We need a seal round the lock button on the handle of a stone-cutting saw. Stone dust must not get past the button into the trigger switch.

Measure everything from the switch's side face, along the button's axis:

- The switch has a fixed collar, 8 mm across, that stands 4.5 mm out.
- The button is 9 mm across. At rest it runs from 7.5 to 15.5 mm, and it moves 3 mm inward when pressed. It must slide freely and still stand proud of the seal when it is fully in. Its 3.5 mm pin runs into the switch through a 3.7 mm hole in the collar.
- The handle cover has a 13 mm hole round the button, which narrows outward by about 0.1 mm. The hole's outer end is at 7.5 mm.

The seal goes on last, from outside, over the button, with the cover already screwed down. The saw is used outdoors and on building sites. Plan for 60,000 a year.

Three joints have to be closed, at the switch's collar, at the cover's hole and round the sliding button, and the seal must pass over a button that is wider than the collar. Moulded EPDM rubber can do this in one piece and stands up to weather.

The inner 4 mm has a 7.5 mm bore, which grips the 8 mm collar. To get there it stretches over the 9 mm button, by 9 / 7.5 = 1.2, or 20%, which rubber takes easily.

Beyond that the bore opens to 10.6 mm. The cover's hole squeezes the boot from 13.2 to 12.9 mm, and since rubber keeps its volume, the bore closes to √(10.6² − 13.2² + 12.9²) = 10.2 mm. That leaves the button 0.6 mm a side. A 9.4 mm bore would close to 9.1 mm or less and leave 0.05 mm a side at best, less than rubber moulding can hold, so the pressed button could bind. When the button is fully pressed its underside is at 4.5 mm, still 0.5 mm short of the narrow part.

With a plain bore the gap would stay open outside the cover, and fine dust could enter by it and follow the button's pin into the switch. So the outer end has a lip, 0.5 mm thick with an 8.6 mm bore, that wipes the button. It reaches 1 mm in from the wide bore, twice its thickness, so that it can bend as the button slides. From a 9.8 mm bore it would reach only 0.6 mm, and could hold the button. The mould's core comes out through the lip, which stretches by 10.6 / 8.6 = 1.23, or 23%.

The lip still drags on the button, and how much is not known. The seal is to be tested in dust, and the button for free return.

The outside is 13.2 mm, so it is squeezed in the cover's 13 mm hole. At 10.5 mm long, the boot stands 3 mm out of the cover, and the pressed button still stands 2 mm above it. A 0.8 mm chamfer breaks the outer edge.

The model, in FreeCAD:

```python
"""Button boot. Z = 0 is the switch's side face, and outward is -Z."""

import FreeCAD as App
import Part
from FreeCAD import Vector

BUTTON_D = 9
BOOT_D = 13

LENGTH = 10.5
COLLAR = 4
LIP = 0.5

boot = Part.makeCylinder((BOOT_D + 0.2) / 2, LENGTH, Vector(0, 0, -LENGTH))
rim = [e for e in boot.Edges if e.BoundBox.ZMax < -LENGTH + 0.1]
boot = boot.makeChamfer(0.8, rim)

# the lip wipes the button, and the bore behind it stays clear when the cover squeezes the boot
boot = boot.cut(Part.makeCylinder((BUTTON_D - 0.4) / 2, LIP, Vector(0, 0, -LENGTH)))
boot = boot.cut(Part.makeCylinder((BUTTON_D + 1.6) / 2, LENGTH - COLLAR - LIP, Vector(0, 0, LIP - LENGTH)))
# stretched over the switch's collar
boot = boot.cut(Part.makeCylinder((BUTTON_D - 1.5) / 2, LENGTH, Vector(0, 0, -LENGTH)))

result = boot
Part.show(result)
```
